At the back of a switchgear cabinet, on the left seen from behind, an upright lines the door recess and carries the equipment. Datums: floor, mid-width, and the cabinet's rear face.
- It stands between a deck at 72 mm and a header at 1945 mm.
- Post: inner face 130 mm from mid-width, 27 to 52 mm in.
- Inner cover: seats 117 mm in, with M5 screws 104 mm from mid-width at 130, 820, 1240 and 1890 mm.
- Four carriers fit from inside on M6 studs, 108 mm from mid-width, 30 mm above and below 320, 680, 1380 and 1720 mm. An M6 earth stud is at 1018 mm.
- A short circuit pushes a carrier sideways with 780 N, shared by two uprights. The push acts at the busbars, 220 mm in.
- Busbar bolts 90 mm from mid-width, at 565 to 795 and 1350 to 1495 mm, must stay open to the rear.
- M6 bolts to the next cabinet: 82 mm in, at 225 and 1820 mm.
- A 7 mm cable may be tied at 1810 mm.
- 500 a year.

One folded angle can close the recess's side and offer a flange for cover and carriers. It is 2 mm DC01 steel, 1873 mm long. A turret punch makes the holes and also forms the cable's tie bridge, then the angle is folded, welded in and powder coated, with the threads and the earth stud's seat masked.

The web is 74 mm deep and laps the post by 7 mm, which gives the weld a land. The flange is 30 mm wide and ends 100 mm from mid-width, so the busbar bolts at 90 mm lie in the open.

That edge is too near the cover's screws: a 6.4 mm hole for a press-in nut, 4 mm from it, would leave 0.8 mm of metal. Tabs of 12 x 20 mm widen the flange at just those four places. They reach to 88 mm from mid-width, but stay at least 15 mm above or below the busbar bolts.

Nine 6 mm holes take pressed studs. In a fault each carrier stud bears 780/4 = 195 N sideways, or 195/(6 x 2) = 16 MPa on the sheet. The push acts 101 mm from the flange, so it also twists the carrier, and pulls on one upright's two studs with 780 x 101/216 = 365 N. Over the 20 mm from studs to web this bends about 100 mm of flange with 365 x 20/(100 x 2²/6) = 110 MPa. Each upright also takes 390 N sideways, which bends its web over the 66 mm from flange to post. The flange, stiff edgewise, spreads this over about 440 mm of web, so at the post it makes 390 x 66/(440 x 2²/6) = 88 MPa. DC01 yields at 140 MPa or more.

CAD program (build123d, mm):

```python
"""Rear left upright.

x = 0 is the post's inner face, with mid-width at x = 130; y = 0 is the flange's inner side, 119 mm from the cabinet's rear face, which lies toward -y;
z = 0 is the deck, 72 mm above the floor. The constants count from mid-width, from mid-depth (535 mm from the rear face) and from the floor.
"""

from functools import cache
from math import radians, tan
from build123d import *

CLEAR = {3: 3.2, 4: 4.5, 5: 5.5, 6: 7, 8: 9, 12: 13}  # holes for screws
CLINCH_HOLE = 6.4
STUD_D = 6
WIDTH = 300
SIDE_X = WIDTH / 2
DECK_Z = 72
POST_W = 20
OPENING_Y = 483  # half the clear length between the posts
INNER_X = SIDE_X - POST_W
BAYING_Y, BAYING_ZS = -453, (225, 1820)  # holes for the bolts M6 that join the cabinet to the next
HEADER_Z = 1945
UPRIGHT_T, UPRIGHT_LAP, UPRIGHT_EDGE_X, COVER_TAB = 2, 7, 100, (12, 20)  # a socket passes the flange to the outer bars; tabs take the cover's screws
ACCESS_X, ACCESS_H = 117, 180  # windows in the flange, which this upright doesn't have
COVER_Y = -419.5
COVER_T = 1.5
FLANGE_Y = COVER_Y + COVER_T  # front face of the uprights' flanges
SEAT_Y = FLANGE_Y + UPRIGHT_T  # their back, where plates and carriers sit
COVER_SCREW_X, COVER_SCREW_ZS = 104, (130, 820, 1240, 1890)
STUD_X = 108
CARRIER_STUD = 30
CARRIER_ZS = (1380, 680)
SHELF_CARRIER_Z = 320
BOARD_Z = 1720
REAR_STUDS = [z + s * CARRIER_STUD for z in (*CARRIER_ZS, SHELF_CARRIER_Z, BOARD_Z) for s in (-1, 1)]
LOOM_X, LANCE_L, LANCE_W, LANCE_H = 110, 22, 4, 4  # bridges lanced out of the uprights for cable ties
BOARD_TIE = 90
REAR_LANCE_ZS = [BOARD_Z + BOARD_TIE]
MAIN_BOND_ZS = (900, 1018)  # heights of the earth lead's two ends; the second is this upright's earth stud
THROUGH = 2500


def strip(points, t, plane, r=None):
    """Section of folded sheet: points run along one face, the metal lies to their left, r is the inside radius."""
    r, face = r or t, [Vector(p) for p in points]
    ways = [(b - a).normalized() for a, b in zip(face, face[1:])]
    lefts = [Vector(-w.Y, w.X) for w in (ways[0], *ways, ways[-1])]
    back = [p + (m + n) * (t / (1 + m.dot(n))) for p, m, n in zip(face, lefts, lefts[1:])]
    with BuildSketch(plane) as section:
        Polygon(*face, *reversed(back), align=None)
        for k in range(1, len(face) - 1):
            outer, inner = (face[k], back[k]) if ways[k - 1].cross(ways[k]).Z > 0 else (back[k], face[k])
            fillet(section.vertices().sort_by_distance(inner)[0], r)
            fillet(section.vertices().sort_by_distance(outer)[0], r + t)
    return section.sketch


def holes(plane, spots, d, reach=THROUGH):
    """Round holes that go reach to both sides of the plane."""
    with BuildSketch(plane) as pattern:
        with Locations(*spots):
            Circle(d / 2)
    extrude(pattern.sketch, reach, both=True, mode=Mode.SUBTRACT)


def windows(plane, spots, w, h, r=0, reach=THROUGH):
    """Rectangular openings that go reach to both sides of the plane."""
    with BuildSketch(plane) as pattern:
        with Locations(*spots):
            RectangleRounded(w, h, r) if r else Rectangle(w, h)
    extrude(pattern.sketch, reach, both=True, mode=Mode.SUBTRACT)


def block(xs, ys, zs, mode=Mode.ADD, r=0, draft=0, root=0):
    """A block over the given spans; with draft it narrows from zs[0] to zs[1], where root rounds its edges."""
    plane = Plane((sum(xs) / 2, sum(ys) / 2, zs[0]), (1, 0, 0), (0, 0, zs[1] - zs[0]))
    w, h = abs(xs[1] - xs[0]), abs(ys[1] - ys[0])
    with BuildSketch(plane) as outline:
        RectangleRounded(w, h, r) if r else Rectangle(w, h)
    solid = extrude(outline.sketch, abs(zs[1] - zs[0]), taper=draft, mode=Mode.PRIVATE if root else mode)
    if root:
        add(solid.solid().fillet(root, solid.faces().sort_by(Axis(plane.origin, plane.z_dir))[-1].edges()), mode=mode)


def about(middle, size):
    return middle - size / 2, middle + size / 2


def lances(plane, spots, t):
    """Bridges along the plane's x, pressed up on ramps of 45 degrees out of the sheet that lies under the plane."""
    half, crest, mitre = LANCE_L / 2, LANCE_L / 2 - LANCE_H, t / 2 * tan(radians(45 / 2))
    ramp = [Vector(crest - mitre, LANCE_H - t), Vector(half - mitre, -t), Vector(half + mitre, -t), Vector(half + mitre, 0), Vector(crest + mitre, LANCE_H)]
    windows(plane, spots, LANCE_L + 2 * mitre, LANCE_W, reach=t)
    with BuildSketch(*[Plane(plane.location * Pos(spot) * Plane.XZ.location) for spot in spots]) as section:
        Polygon(*ramp, *((-p.X, p.Y) for p in reversed(ramp)), align=None)
    extrude(section.sketch, LANCE_W / 2, both=True)


def upright_angle(stud_zs, lance_zs, access_zs=()):
    """Lines the door recess; its flange carries the inner cover in front and the plates behind."""
    with BuildPart() as upright:
        section = strip([(0, -OPENING_Y - UPRIGHT_LAP - SEAT_Y), (0, 0), (UPRIGHT_EDGE_X - INNER_X, 0)], UPRIGHT_T, Plane.XY)
        extrude(section, HEADER_Z - DECK_Z, dir=(0, 0, 1))
        for z in COVER_SCREW_ZS:
            block((UPRIGHT_EDGE_X - COVER_TAB[0] - INNER_X, UPRIGHT_EDGE_X - INNER_X), (-UPRIGHT_T, 0), about(z - DECK_Z, COVER_TAB[1]))
        holes(Plane.XZ, [(STUD_X - INNER_X, z - DECK_Z) for z in stud_zs], STUD_D)
        holes(Plane.XZ, [(COVER_SCREW_X - INNER_X, z - DECK_Z) for z in COVER_SCREW_ZS], CLINCH_HOLE)
        holes(Plane.YZ, [(BAYING_Y - SEAT_Y, z - DECK_Z) for z in BAYING_ZS], CLEAR[6])
        for z in access_zs:
            windows(Plane.XZ, [(-INNER_X, z - DECK_Z)], 2 * ACCESS_X, ACCESS_H)
        lances(Plane.ZX, [(z - DECK_Z, LOOM_X - INNER_X) for z in lance_zs], UPRIGHT_T)
    return upright.part


@cache
def make_rear_right_upright():
    """Right as seen from behind."""
    return upright_angle([*REAR_STUDS, MAIN_BOND_ZS[1]], REAR_LANCE_ZS)


@cache
def make_rear_left_upright():
    with BuildPart() as upright:
        mirror(make_rear_right_upright(), Plane.YZ)
    return upright.part


result = make_rear_left_upright()
```
